A teaching pointer for a robot consists of a tube and a foot. This is the foot, which joins the tube to the robot's tool flange.

- The flange is 76 mm across, with four M6 threads on a 63 mm circle, a 40 mm centring recess 6 mm deep, and a 6 mm dowel standing out on the same circle.
- The tube is steel, 22 mm outside and 12 mm inside. It must stand square, with its end 119 mm from the flange's face.
- The two are joined for good.
- If a user drives the pointer into something, the tube's end may be pushed sideways with 1,000 N.
- The pointer is taken off and put back often, and must return to the same place.
- 300 a year.

For a permanent joint to a steel tube, welding is simplest, and S235 welds without fuss. The foot is turned from bar and drilled, and blackened together with the tube after welding.

It is a disc of 76 mm, like the flange, and 8 mm thick. A 4 mm spigot, 0.03 mm under 40, centres it, and a 6.1 mm hole over the dowel sets its angle, so it returns to its place. Four 6.6 mm holes take the screws.

The tube sits in a 22.1 mm bore, 8 mm deep, and bottoms on a ledge. The bore centres it, but its 0.1 mm of play alone would let the tube's end lean by 0.1 / 8 × 119 = 1.5 mm. The ledge holds it square, so the tube is faced square and pressed down on it while it is welded. With the bore round it, the weld is not alone in resisting a knock. With 1,000 N at 119 mm the flange joint sees 119 N m, or about 4 × 119 / (4 × 0.063) = 1.9 kN on the hardest-pulled M6. A 12 mm hole continues the tube's bore through the spigot.

The model, in OpenSCAD:

```openscad
// Tool base. The flange's face is at z = 121, and the tube points along +Z.

$fn = 96;
eps = 0.01;

LEAD_IN = 0.5;  // chamfer at every seat and spigot
PLAY = 0.03;
CLEAR = 6.6;  // M6
FLANGE_D = 76;
FLANGE_X = 121;
TOOL_PCD = 63;  // ISO 9409-1-63-4-M6
TOOL_PILOT = 40;
TOOL_BASE_T = 8;
ROD_D = 22;
ROD_BORE = 12;
DOWEL_D = 6.1;

// A turned profile of [diameter, z] as points [radius, z]; a third number chamfers that corner.
function chamfered(profile) =
    let (n = len(profile), points = [for (p = profile) [p[0] / 2, p[1]]])
    [for (k = [0 : n - 1])
        let (p = profile[k], at = points[k])
        each len(p) > 2
            ? [for (side = [points[(k + n - 1) % n], points[(k + 1) % n]])
                at + p[2] * (side - at) / norm(side - at)]
            : [at]];

// Revolves a turned profile about Z.
module spin(profile) {
    rotate_extrude() polygon(chamfered(profile));
}

// A hole through the flange, on the pitch circle.
module drill(d, angle) {
    rotate([0, 0, angle])
        translate([TOOL_PCD / 2, 0, FLANGE_X - eps])
            cylinder(d = d, h = TOOL_BASE_T + 2 * eps);
}

TOOL_FACE = FLANGE_X + TOOL_BASE_T;
TOOL_BASE = [
    [ROD_BORE, FLANGE_X - 4],
    [TOOL_PILOT - PLAY, FLANGE_X - 4, LEAD_IN],
    [TOOL_PILOT - PLAY, FLANGE_X],
    [FLANGE_D, FLANGE_X, 0.5],
    [FLANGE_D, TOOL_FACE, 1],
    [ROD_D + 0.1, TOOL_FACE, LEAD_IN],
    [ROD_D + 0.1, FLANGE_X],
    [ROD_BORE, FLANGE_X]
];

difference() {
    spin(TOOL_BASE);

    // screws
    for (k = [0 : 3]) drill(CLEAR, 45 + 90 * k);

    // dowel
    drill(DOWEL_D, 0);
}
```
